For the second pull of a corkscrew, this foot takes the bottle's rim and passes 320 N (480 N once) to the main lever. Take the 2.8 mm hinge pin as datum, with distances along the main lever: the handle's pivot lies 34 mm ahead and 5.8 mm inboard, and the rim should bear 24 mm behind and 5.8 mm inboard, with the glass 27 to 30 mm across outside. The main lever's ears are 10.6 mm apart inside and end in a curve that stays within 3.2 mm of the hinge behind it, and its web offers a flat 2.2 mm outboard of the hinge, from 2.7 to 10.7 mm ahead; the foot must stop in line there, swing 43° aside, and hold a 0.5 mm spring leg 1.8 mm behind the hinge and 1.8 mm off centre. It is used wet, and 200,000 are needed a year.

The thrust passes 5.8 mm inboard of the hinge, so it turns the foot with 320 × 5.8 = 1860 N·mm. Toes that touch about 5.8 mm ahead of the hinge take this as 320 N on the main lever's web, and the load itself keeps the foot in line.

The piece is 1.2 mm stainless 420, blanked, formed and hardened to 48 HRC. Its ears widen from 9.4 mm at the web to 10.3 mm at their tops, which leaves about 0.3 mm between the main lever's ears, so a light spring can turn it. Behind a short neck the channel flares by 14°.

The ledge is square to the line towards the handle's pivot, so the rim has no slope to slide along. A round-ended tongue reaches 36.6 mm from the hinge and lies against the outside of the glass. A notch 1.8 mm wide takes the spring leg, and the sides are knurled for grip.

CAD program (FreeCAD, mm):

```python
"""Lower arm (the foot), from the hinge pin: X runs back along its own web, Z inboard.

With the foot in line, X leans 6.5 degrees inboard from the main lever, which is called the upper arm here.
"""

import math
import FreeCAD as App
import Part
from FreeCAD import Vector

RIVET_D = 2.8
PLAY = 0.1
HOLE_D = RIVET_D + PLAY
SHEET, BEND_R, ARM_HALF = 1.2, 1.8, 6.5
KNURL_PITCH, KNURL_ANGLE, KNURL_DEPTH, KNURL_LAND, KNURL_GROOVES = 1.2, 32, 0.18, 0.2, 41
KNURL_BORDER = 0.7
LOWER_WEB = -4
LOWER_HALF = 5.3
FLARE = 14
NECK = (3.6, 5.8)  # it narrows here, to fit between the ears of the upper arm
EAR_HALF, EAR_SPLAY = 4.7, 4  # so the ears turn freely between those of the upper arm, with 0.3 of play at their tops
TOE_BEND, TOE_END, TOE_HALF = -2, -6.8, 3  # the toes turn inward, onto the flat of the upper arm's web
TONGUE_END, TONGUE_SET_BACK = 36.6, 2.8
LOWER_SIDE = [(-0.4, LOWER_WEB), (37, LOWER_WEB), (37, LOWER_WEB + SHEET), (34.4, LOWER_WEB + SHEET), (33.6, -0.4, 0.4), (24.4, 0.8, 0.7), (25, 6.4, 1),
              (14, 2.1, 40), (-1, 2.6, 3), (-6.2, 0.2, 0.6), (-6.4, -1.55, 0.4), (-2.8, -1.2, 1), (-0.4, -2.8, 0.3)]
SPRING_WIRE = 0.5
SPRING_R = 1.8
SPRING_PITCH = 0.55
SPRING_TURNS = 6.42
SPRING_HALF = SPRING_TURNS * SPRING_PITCH / 2
NOTCH_W = 1.8


def outline(corners, origin, across):
    """A closed line through corners, rounded where they have a radius."""
    points = [origin + across * corner[0] + Vector(0, 0, corner[1]) for corner in corners]
    bends = []
    for before, point, after, corner in zip(points[-1:] + points[:-1], points, points[1:] + points[:1], corners):
        if len(corner) == 2:
            bends.append([point])
            continue
        radius = corner[2]
        back = (before - point).normalize()
        on = (after - point).normalize()
        half_angle = back.getAngle(on) / 2
        reach = radius / math.tan(half_angle)
        middle = (back + on).normalize() * (radius / math.sin(half_angle) - radius)
        bends.append([point + back * reach, point + middle, point + on * reach])

    end = bends[-1][-1]
    edges = []
    for bend in bends:
        edges.append(Part.LineSegment(end, bend[0]).toShape())
        if len(bend) == 3:
            edges.append(Part.Arc(*bend).toShape())
        end = bend[-1]
    return Part.Wire(edges)


def mirrored(shape):
    return shape.mirror(Vector(0, 0, 0), Vector(0, 1, 0))


def knurl(field, face):
    """Crossed vee grooves in a field of an arm's near face, and the same on its far face."""
    flank = (KNURL_PITCH - KNURL_LAND) / 2
    vee = [(0, -KNURL_DEPTH), (1.1 * flank, 0.1 * KNURL_DEPTH), (-1.1 * flank, 0.1 * KNURL_DEPTH)]
    bars = []
    for i in range(KNURL_GROOVES):
        middle = (i - (KNURL_GROOVES - 1) / 2) * KNURL_PITCH
        triangle = Part.makePolygon([Vector(-40, middle + y, z) for y, z in vee + vee[:1]])
        bars.append(Part.Face(triangle).extrude(Vector(80, 0, 0)))
    bars = Part.makeCompound(bars)

    ways = []
    for angle in (KNURL_ANGLE, -KNURL_ANGLE):
        turned = bars.copy()
        turned.Placement = face * App.Placement(Vector(0, 0, 0), App.Rotation(Vector(0, 0, 1), angle))
        ways.append(field.common(turned))
    grooves = ways[0].fuse(ways[1])
    return grooves, mirrored(grooves)


def u_section(web, half, flare, inset):
    """The outside of an arm's channel, or with one sheet of inset the inside."""
    lean = math.tan(math.radians(flare))
    foot, top = [half - inset * math.hypot(1, lean) + height * lean for height in (inset, 20)]
    radius = BEND_R + SHEET - inset
    return [(-foot, web + inset, radius), (foot, web + inset, radius), (top, web + 20), (-top, web + 20)]


def toe_section(x, inset):
    """The section at the end of the toes."""
    half = TOE_HALF - inset
    top, spring = LOWER_WEB + 20, LOWER_WEB + TOE_HALF
    a, b = Vector(x, -half, top), Vector(x, -half, spring)
    c, d = Vector(x, half, spring), Vector(x, half, top)
    # the two bends of the toes join into one half circle
    return Part.Wire([
        Part.LineSegment(a, b).toShape(),
        Part.Arc(b, Vector(x, 0, LOWER_WEB + inset), c).toShape(),
        Part.LineSegment(c, d).toShape(),
        Part.LineSegment(d, a).toShape(),
    ])


def lower_trough(inset):
    """The outside or inside of the lower arm before its outline is cut: toes, a narrow neck, then a flared U."""
    ears, channel = (EAR_HALF, EAR_SPLAY), (LOWER_HALF, FLARE)
    sections = [toe_section(TOE_END + inset / 3, inset)]
    for x, size in ((TOE_BEND, ears), (NECK[0], ears), (NECK[1], channel), (40, channel)):
        corners = u_section(LOWER_WEB, *size, inset)
        sections.append(outline(corners, Vector(x + inset / 3, 0, 0), Vector(0, 1, 0)))
    return Part.makeLoft(sections, True, True)


def lower_outside():
    field = (
        Part.Face(outline(LOWER_SIDE, Vector(0, 0, 0), Vector(1, 0, 0)))
        .makeOffset2D(-KNURL_BORDER)
        .extrude(Vector(0, -9, 0))
        .common(Part.makeBox(40, 20, 20, Vector(NECK[1] + KNURL_BORDER, -10, -10)))
    )
    face = App.Placement(Vector(0, -LOWER_HALF, LOWER_WEB), App.Rotation(Vector(1, 0, 0), 90 + FLARE))
    outside = lower_trough(0)
    for grooves in knurl(field, face):
        outside = outside.cut(grooves)
    return outside


def lower_inside():
    """The hollow of the channel, and that of the toes in two mirrored halves."""
    hollow = lower_trough(SHEET)
    start = TOE_BEND + SHEET / 3 - 10
    toes = Part.makeBox(10, 40, 60, Vector(start, -20, -30))
    near_side = Part.makeBox(10, 20, 60, Vector(start, -20, -30))
    near_toe = hollow.common(near_side)
    return hollow.cut(toes), near_toe, mirrored(near_toe)


side = Part.Face(outline(LOWER_SIDE, Vector(0, 9, 0), Vector(1, 0, 0))).extrude(Vector(0, -18, 0))
side = side.cut(Part.makeCylinder(HOLE_D / 2, 18, Vector(0, -9, 0), Vector(0, 1, 0)))

# round tip of the tongue
tip_start = Vector(TONGUE_END - TONGUE_SET_BACK, ARM_HALF, 0)
tip_end = Vector(TONGUE_END - TONGUE_SET_BACK, -ARM_HALF, 0)
tip = Part.Face(Part.Wire([
    Part.Arc(tip_start, Vector(TONGUE_END, 0, 0), tip_end).toShape(),
    Part.LineSegment(tip_end, Vector(40, -8, 0)).toShape(),
    Part.LineSegment(Vector(40, -8, 0), Vector(40, 8, 0)).toShape(),
    Part.LineSegment(Vector(40, 8, 0), tip_start).toShape(),
])).extrude(Vector(0, 0, -5))

notch_end = SPRING_R + SPRING_WIRE / 2
notch_near, notch_far = SPRING_HALF - NOTCH_W / 2, SPRING_HALF + NOTCH_W / 2
a = Vector(notch_end - 4, notch_near, 0)
b = Vector(notch_end - NOTCH_W / 2, notch_near, 0)
c = Vector(notch_end - NOTCH_W / 2, notch_far, 0)
d = Vector(notch_end - 4, notch_far, 0)
notch = Part.Face(Part.Wire([
    Part.LineSegment(a, b).toShape(),
    Part.Arc(b, Vector(notch_end, SPRING_HALF, 0), c).toShape(),
    Part.LineSegment(c, d).toShape(),
    Part.LineSegment(d, a).toShape(),
])).extrude(Vector(0, 0, -5))

arm = lower_outside()
for hollow in lower_inside():
    arm = arm.cut(hollow)

result = arm.common(side).cut(tip).cut(notch).removeSplitter()
Part.show(result)
```
